Design the hand-turned lock of a folding arm joint on a drone, 800 a year. Datum is the joint's face, x outward along the arm. The fixed half has an M42 x 1.5 male thread from x −22 to −14, an O-ring of 43 mm outside diameter just inboard of it, a 44.5 mm flange that ends at x −26, and a 39.2 mm nose. The moving half has a 39.2 mm head up to x 8.5 and is 36 mm or less beyond. The lock must pull that head against the fixed half with about 500 N when tightened by a wet or gloved hand, and hold some 700 N at the lower edge under full thrust. Once loosened it slides 34 mm outward, clear of the joint, over a 36 mm boss, and must be stopped by screw heads at x 49.

A union nut does the whole job: it screws onto the fixed half, and an inner shoulder at x 8.5 draws the head in. It is turned from 6061-T6, bored and threaded in one holding so that thread and shoulder run true to each other.

The shoulder's bore is 36.2 mm. That slides over the boss, catches the screw heads, and still laps the head's flat by 1.2 mm all round. The shoulder is 3.5 mm thick. The thread gives five turns, after which the 39.3 mm bore slides freely. The mouth, 42.3 mm, squeezes the O-ring by 0.35 mm a side, which keeps the collar from shaking loose.

For grip the 47 mm outside has ten flutes, 0.9 mm deep. That leaves 1.6 mm over the thread. The plain bands at both ends are 45 mm, just below the flutes' floor, so the flutes run out cleanly.

CAD program (build123d, mm):

```python
"""Collar."""

from build123d import *

LEAD_IN = 0.5  # depth of the mouth's chamfer; this one and the one before the plain bore are twice that in length
NOSE_D = 39.2
THREAD_D, THREAD_PITCH, THREAD_X = 42, 1.5, (-22, -14)
THREAD_CORE = round(THREAD_D - 1.08 * THREAD_PITCH, 1)
ROOT_FLANGE_X = (-29, -26)
LEAF_HEAD = 8.5
PEG_BOSS_D = 36
COLLAR_D = 47
COLLAR_BAND_D = 45
COLLAR_X = (ROOT_FLANGE_X[1] + 0.5, 12)
COLLAR_BORE = NOSE_D + 0.1
COLLAR_MOUTH, COLLAR_SHOULDER, COLLAR_RELIEF = THREAD_D + 0.3, PEG_BOSS_D + 0.2, 3
FLUTES, FLUTE_R, FLUTE_DEPTH = 10, 7, 0.9
COLLAR_OUTSIDE = [(COLLAR_BAND_D - 0.4, COLLAR_X[0]), (COLLAR_BAND_D, COLLAR_X[0] + 0.2), (COLLAR_BAND_D, -22), (COLLAR_D, -21), (COLLAR_D, 8), (COLLAR_BAND_D, 9), (COLLAR_BAND_D, 11),
                  (COLLAR_BAND_D - 2, COLLAR_X[1])]
COLLAR_THREAD_X = (THREAD_X[0] + 0.5, THREAD_X[1] + 0.5)
COLLAR_RELIEF_X = (COLLAR_THREAD_X[1], COLLAR_THREAD_X[1] + COLLAR_RELIEF)
COLLAR_INSIDE = [(COLLAR_MOUTH + 2 * LEAD_IN, COLLAR_X[0]), (COLLAR_MOUTH, COLLAR_X[0] + 2 * LEAD_IN), (COLLAR_MOUTH, COLLAR_THREAD_X[0]), (THREAD_D, COLLAR_THREAD_X[0]), (THREAD_D, COLLAR_RELIEF_X[0]),
                 (COLLAR_MOUTH, COLLAR_RELIEF_X[0]), (COLLAR_MOUTH, COLLAR_RELIEF_X[1]), (THREAD_CORE, COLLAR_RELIEF_X[1]), (COLLAR_BORE, COLLAR_RELIEF_X[1] + 2 * LEAD_IN),
                 (COLLAR_BORE, LEAF_HEAD), (COLLAR_SHOULDER, LEAF_HEAD), (COLLAR_SHOULDER, COLLAR_X[1])]


def turned(outline, axis=Axis.Z, mode=Mode.ADD):
    """Revolves an outline of (diameter, place along the axis)."""
    with BuildSketch(Plane.XZ) as section:
        Polygon(*[(d / 2, s) if axis == Axis.Z else (s, d / 2) for d, s in outline], align=None)
    revolve(section.sketch, axis, mode=mode)


with BuildPart() as part:
    turned(COLLAR_OUTSIDE + COLLAR_INSIDE[::-1], Axis.X)
    with BuildSketch(Plane.YZ):
        with PolarLocations(COLLAR_D / 2 - FLUTE_DEPTH + FLUTE_R, FLUTES):
            Circle(FLUTE_R)
    extrude(amount=30, both=True, mode=Mode.SUBTRACT)

result = part.part
```
